- Holds the slide-on battery of a small camera drone; the pilot releases it with a thumb.
- Datum: aircraft centre on the motor plate's upper face; y aft, z up, mm.
- Battery: underside at z 4.8, side flanges 40.4 across and 1.0 thick, body 38 wide above them. It slides in from aft against a stop on another part. Its rear edge is at y 45.4 and leans 12° forward going up.
- Four foam pads, 7 x 6 x 1.5, go under the battery.
- M2 screws: from below at (±12.3, 37.5), from above at (±25.2, 0).
- M1.6 screws at (±18, 0) and (0, ±18) are driven after this part is on.
- The camera cage ends at y -31.3; two ribs on it, at x ±2.7 to ±3.9 and 3 high, run on to y -29.6 and must line the two up.
- A cover begins at y 57.
- Load: 50 N upward on the battery.
- 10,000 a year, at low tool cost.

Rails, spring and deck can be one moulding if the plastic bends well, so I take PC-ABS with 1.2 mm walls. Eight hooks, each 8 mm long, reach 0.95 mm over the battery's flanges. 50 N upward is 6.3 N a hook. Their rear mouths open by 1.4 mm to catch the flanges.

The latch is a tongue 14 mm wide and 1.6 mm thick, cut free from y 25. Its barb must dip 1.2 mm to let the battery pass, about 21 mm from the root: strain 1.5 x 1.6 x 1.2/21² = 0.7 %. The barb leans with the battery's edge, so a pull draws it in. The tongue runs on to y 56 for the thumb.

Windows under hooks and barb let the mould's core form them, so no slides are needed. The pads sit in 0.8 mm recesses and are squeezed to 1.1 mm. Two bosses take threaded inserts, two ears take the waist screws, and openings in the deck let a key reach the M1.6 screws. A notch in front takes the cage's ribs.

The model, in CadQuery:

```python
"""Saddle. The motor plate's upper face, the brief's z 0, lies at z 36.5 here; x and y are the brief's."""

import math
import cadquery as cq

DRAFT = 0.7
SLOPE = math.tan(math.radians(DRAFT))
SHUT_OFF = math.tan(math.radians(3))
COVE, ROOT = 0.6, 0.3  # radii inside the mouldings: where two walls meet, and at the roots of ribs and bosses
PLATE_Z = 34.5
SEAT_X = 28
STACK = 25.5
STACK_R = STACK / math.sqrt(2)
STACK_XY = [(0, -STACK_R), (STACK_R, 0), (0, STACK_R), (-STACK_R, 0)]
PLATE_T = 2
PLATE_TOP = PLATE_Z + PLATE_T
M2_CLEAR, INSERT_D, BOSS_D, ACCESS_D = 2.2, 3, 5.4, 4.4
WAIST_SCREW = (25.2, 0)
SHELL_SCREW = (12.3, 37.5)
EAR_T = 1.6
SHELL_TOP, SHELL_T = 41, 1.2
SADDLE_X, SADDLE_Y = 21.7, (-31, 45)
HOOK_Y, HOOK_L, HOOK_REACH, HOOK_RAMP, TRACK_PLAY = (-24, -4, 17, 38.5), 8, 1.1, (4.5, 1.5), 0.15
FOAM, FOAM_X, FOAM_Y, FOAM_SEAT = (7, 6, 1.5), 13.5, (-24, 28), SHELL_TOP - 0.8  # pads that press the pack up into its hooks
TONGUES = (2.7, 3.9)
LATCH_W, LATCH_ROOT, LATCH_END, LATCH_BARB = 14, 25, 56, (6, 1.5)
LATCH_T = 1.6
LATCH_TIP_T = 0.9
LATCH_PLAY = 0.4
CATCH_LIP, CATCH_SLOPE = 0.4, math.tan(math.radians(12))  # the barb leans over a lip on the pack, so that a pull draws it in
PACK_X = 19
PACK_Y = 45
PACK_Z = SHELL_TOP + 0.3
FLANGE = 1.2
FLANGE_T = 1.0
TRACK_X, HOOK_Z = PACK_X + FLANGE + TRACK_PLAY, PACK_Z + FLANGE_T


def mirrored(half):
    """A closed outline from its +x half."""
    return [*half, *[(-x, y) for x, y in reversed(half) if x]]


def faceted(levels):
    """A ruled loft through (height, corners) sections."""
    wires = [cq.Wire.makePolygon([cq.Vector(x, y, z) for x, y in corners], close=True) for z, corners in levels]
    return cq.Workplane(obj=cq.Solid.makeLoft(wires, True))


def oblong(x0, x1, y0, y1, grow=0):
    return [(x0 - grow, y0 - grow), (x1 + grow, y0 - grow), (x1 + grow, y1 + grow), (x0 - grow, y1 + grow)]


def block(x0, x1, y0, y1, z0, z1, slope=SLOPE):
    """A drafted block of that size at z0, which narrows toward z1."""
    return faceted([(z0, oblong(x0, x1, y0, y1)), (z1, oblong(x0, x1, y0, y1, -slope * abs(z1 - z0)))])


def boss(x, y, d, z0, z1):
    """A post that hangs from a wall at z0 down to z1, with a fillet at its root."""
    r = d / 2
    profile = [(0, z0 + 0.2), (r + 2 * ROOT, z0 + 0.2), (r + 2 * ROOT, z0), (r, z0), (r - SLOPE * (z0 - z1), z1), (0, z1)]
    return (
        cq.Workplane("XZ")
        .polyline(profile)
        .close()
        .revolve(360, (0, 0, 0), (0, 1, 0))
        .edges("%CIRCLE")
        .edges(cq.selectors.RadiusNthSelector(1))
        .fillet(ROOT)
        .translate((x, y, 0))
    )


def across(profile, x0, x1):
    """A (y, z) profile, extruded along x."""
    return cq.Workplane("YZ", origin=(x0, 0, 0)).polyline(profile).close().extrude(x1 - x0)


def both_sides(solid):
    return solid.mirror("YZ", union=True)


def hook_ramp(y, lift=0.0):
    """A hook's underside as (y, z) from front to rear, where it opens to take the pack's flange."""
    (run, rise), end = HOOK_RAMP, y + HOOK_L / 2 + 0.4
    return [(y - HOOK_L / 2 - 0.4, HOOK_Z + lift), (end - run, HOOK_Z + lift), (end, HOOK_Z + rise + lift)]


def catch_face(z):
    """Where the barb's leaning face lies at that height."""
    return PACK_Y + CATCH_LIP + LATCH_PLAY - (z - PACK_Z) * CATCH_SLOPE


def saddle_windows():
    """The openings through which the mould forms what overhangs: each hook, the barb, and the notch for the cage's tongues. They lean where steel shuts on steel."""
    low, top, half_w = SHELL_TOP - SHELL_T - 1, SHELL_TOP + LATCH_BARB[1], LATCH_BARB[0] / 2 + 0.1
    windows = []
    for y in HOOK_Y:
        ramp = hook_ramp(y)
        front, rear = ramp[0][0], ramp[-1][0]

        def level(z, g):
            return z, oblong(TRACK_X - HOOK_REACH - 0.1 - g, TRACK_X + 0.04 - (z - low) * SLOPE, front + 0.3 - g, rear - 0.3 + g)

        blade = faceted([level(low, (HOOK_Z + 2 - low) * SHUT_OFF), level(HOOK_Z + 2, 0)])
        windows.append(both_sides(blade.intersect(across([(front, low), *ramp, (rear, low)], 0, 30))))
    barb = [(PACK_Y - 1.1, low), (catch_face(SHELL_TOP) + 0.1, low), (catch_face(SHELL_TOP), SHELL_TOP), (catch_face(top), top), (PACK_Y - 0.9, top)]
    notch = block(-TONGUES[1], TONGUES[1], SADDLE_Y[0] - 0.1, SADDLE_Y[0] + 2, SHELL_TOP - SHELL_T, PLATE_TOP - 1, -SHUT_OFF)
    return [*windows, across(barb, -LATCH_W, LATCH_W).intersect(block(-half_w, half_w, 0, LATCH_END, top, low, -SHUT_OFF)), notch]


def foam_places():
    return [(s * FOAM_X, y) for y in FOAM_Y for s in (1, -1)]


(front, rear), under = SADDLE_Y, SHELL_TOP - SHELL_T
saddle = block(-SADDLE_X, SADDLE_X, front, rear, PLATE_TOP, HOOK_Z + SHELL_T)

# the pack's track, which opens out and down toward the rear
track = faceted([(z, mirrored([(TRACK_X + g, front - 1), (TRACK_X + g, rear - 2), (TRACK_X + g + 0.5, rear + 1)])) for z, g in ((SHELL_TOP, 0), (SHELL_TOP + 4, 0.05))])
lead_in = across([(rear - 1.5, SHELL_TOP), (rear + 1.5, SHELL_TOP), (rear + 1.5, SHELL_TOP - 1.4)], -TRACK_X, TRACK_X)
saddle = saddle.cut(track).cut(lead_in)

for y in HOOK_Y:
    inner, outer, end = TRACK_X - HOOK_REACH, SADDLE_X - 0.15, y + HOOK_L / 2
    hook = faceted([(z, [(inner + g, y - HOOK_L / 2), (outer - g, y - HOOK_L / 2), (outer - g, end), (TRACK_X - 0.5 + g, end), (inner + g, end - 2)]) for z, g in ((HOOK_Z, 0), (HOOK_Z + 3, 0.04))])
    hook = hook.intersect(across([(y - HOOK_L, HOOK_Z), *hook_ramp(y, SHELL_T), (y + HOOK_L, HOOK_Z)], 0, 30))
    saddle = saddle.union(both_sides(hook))

# the hollow underneath, with coves between its walls and its ceiling
hollow = block(SHELL_T - SADDLE_X, SADDLE_X - SHELL_T, front + SHELL_T, rear - SHELL_T, PLATE_TOP - 1, under)
saddle = saddle.cut(hollow.edges("not <Z").fillet(COVE))

# ribs beside the latch
rib_x = (LATCH_W / 2 + 1, LATCH_W / 2 + 2.1)
saddle = saddle.union(both_sides(block(*rib_x, front + 1, rear - 1, under, PLATE_TOP)))
saddle = (
    saddle.edges()
    .filter(lambda e: rib_x[0] - 0.1 < abs(e.Center().x) < rib_x[1] + 0.1 and PLATE_TOP + 0.1 < e.Center().z < under + 0.01)
    .fillet(ROOT)
)
saddle = saddle.union(both_sides(boss(*SHELL_SCREW, BOSS_D, under, PLATE_TOP)))

for x, y in foam_places():
    seat = (x - FOAM[0] / 2 - 0.1, x + FOAM[0] / 2 + 0.1, y - FOAM[1] / 2 - 0.1, y + FOAM[1] / 2 + 0.1)
    saddle = saddle.union(faceted([(under, oblong(*seat, 1.7)), (FOAM_SEAT - 1, oblong(*seat, 0.6))]))
    saddle = saddle.cut(block(*seat, FOAM_SEAT, SHELL_TOP + 1, -SLOPE))

# ears for the waist screws
ear = (
    cq.Workplane("XY", origin=(0, 0, PLATE_TOP))
    .polyline([(SADDLE_X - 0.5, -4.7), (SEAT_X - 0.2, -2.6), (SEAT_X - 0.2, 2.6), (SADDLE_X - 0.5, 4.7)])
    .close()
    .moveTo(*WAIST_SCREW)
    .circle(M2_CLEAR / 2)
    .extrude(EAR_T)
)
saddle = saddle.union(both_sides(ear))
saddle = (
    saddle.edges()
    .filter(lambda e: abs(e.Center().z - PLATE_TOP - EAR_T) < 0.01 and abs(e.Center().y) < 1 and abs(abs(e.Center().x) - SADDLE_X) < 0.1)
    .fillet(COVE)
)

# the latch
saddle = saddle.cut(block(-LATCH_W / 2 - 0.9, LATCH_W / 2 + 0.9, LATCH_ROOT, rear + 2, PLATE_TOP - 1, SHELL_TOP + 1))
catch, top, low = catch_face(SHELL_TOP), SHELL_TOP + LATCH_BARB[1], SHELL_TOP - LATCH_T
tongue = [(LATCH_ROOT - 3, under), (LATCH_ROOT - 1, low), (catch + 3, low), (LATCH_END, SHELL_TOP - LATCH_TIP_T), (LATCH_END, SHELL_TOP - 0.3), (LATCH_END - 1, SHELL_TOP), (LATCH_ROOT - 3, SHELL_TOP)]
saddle = saddle.union(across(tongue, -LATCH_W / 2, LATCH_W / 2))
saddle = saddle.union(across([(catch, SHELL_TOP), (catch + 5, SHELL_TOP), (catch + 0.7, top), (catch_face(top), top)], -LATCH_BARB[0] / 2, LATCH_BARB[0] / 2))

for window in saddle_windows():
    saddle = saddle.cut(window)

# round ends to the slits
saddle = (
    saddle.edges()
    .filter(lambda e: abs(e.Center().y - LATCH_ROOT) < 0.1 and abs(e.Center().x) < LATCH_W / 2 + 1 and e.Center().z > under and abs(e.tangentAt(0.5).z) > 0.9)
    .fillet(0.35)
)

inserts = (
    cq.Workplane("XY", origin=(0, 0, PLATE_TOP))
    .pushPoints([(s * SHELL_SCREW[0], SHELL_SCREW[1]) for s in (1, -1)])
    .circle(INSERT_D / 2)
    .extrude(SHELL_TOP - PLATE_TOP)
)
saddle = saddle.cut(inserts)

# windows that save weight and let a key reach the stack screws
ceiling = cq.Plane(origin=(0, 0, under))
for x0, x1, y0, y1 in ((-6.8, 6.8, -27, -3), (-6.8, 6.8, 3, 12), (10.3, 17.3, -18.5, -5), (10.3, 17.3, 5, 22.5)):
    for x in sorted({s * (x0 + x1) / 2 for s in (1, -1)}):
        opening = cq.Workplane(ceiling).center(x, (y0 + y1) / 2).rect(x1 - x0, y1 - y0).extrude(SHELL_T).edges("|Z").fillet(2)
        saddle = saddle.cut(opening)
saddle = saddle.cut(cq.Workplane(ceiling).pushPoints(STACK_XY[1:]).circle(ACCESS_D / 2).extrude(SHELL_T))

result = saddle
```
